- What it does: carries the catch stud of a tilting table top, and gives the curved stay that hooks on the stud a face to lie on.
- Datum: the stud's centre, 42 mm below the upper face of the rear rail.
- Rail: 63.5 mm deep, open at the front, with 12.7 mm lips above and below the mouth. The lips' outer bends have a 4 mm radius. The plate is fixed across the mouth for good.
- Stud: 12 mm body, put in from behind, ending flush with the plate's front.
- Stay: 76 mm wide. The middle 35 mm or so of its back bears along a line 21.5 mm below the datum.
- Loads: 265 N down on the stud; 0.9 kN rearwards on the bearing line when a knee hits the stay.
- 1,000 a year, indoors, coated with the rail.

A flat plate is enough: laser-cut 2 mm S235, 76 x 58 mm, with 3 mm corner radii, MIG-welded to both lips.

The stay needs its bearing line 21.5 mm below the stud, so the plate runs down exactly that far, to the rail's underside. Its top edge stops 5.5 mm below the rail's upper face. There it is past the lip's bend and on flat metal, which leaves a land for the weld.

The lower edge stands free over the 4 mm bend of the bottom lip. If only 35 mm of its width works, the knee's load gives 900 x 4 / (35 x 2² / 6) = 154 MPa, below S235's yield.

The stud's hole is 12.3 mm, a close slip fit. The stud goes in and is welded first, because the rail closes off the plate's back.

CAD program (CadQuery, mm):

```python
"""Support plate. Bridges the rear channel's lips; the origin is the stud's hole."""

import cadquery as cq

IN = 25.4
APRON = 2.5 * IN
SHEET_T = 2
SUPPORT_W, SUPPORT_H = 76, 58  # reaches down to the channel's underside
STUD_DROP = 42
STUD_HOLE = 12.3

result = (
    cq.Workplane("XY")
    .center(0, STUD_DROP - APRON + SUPPORT_H / 2)
    .rect(SUPPORT_W, SUPPORT_H)
    .extrude(SHEET_T)
    .edges("|Z")
    .fillet(3)
    .cut(cq.Workplane("XY").circle(STUD_HOLE / 2).extrude(SHEET_T))
)
```
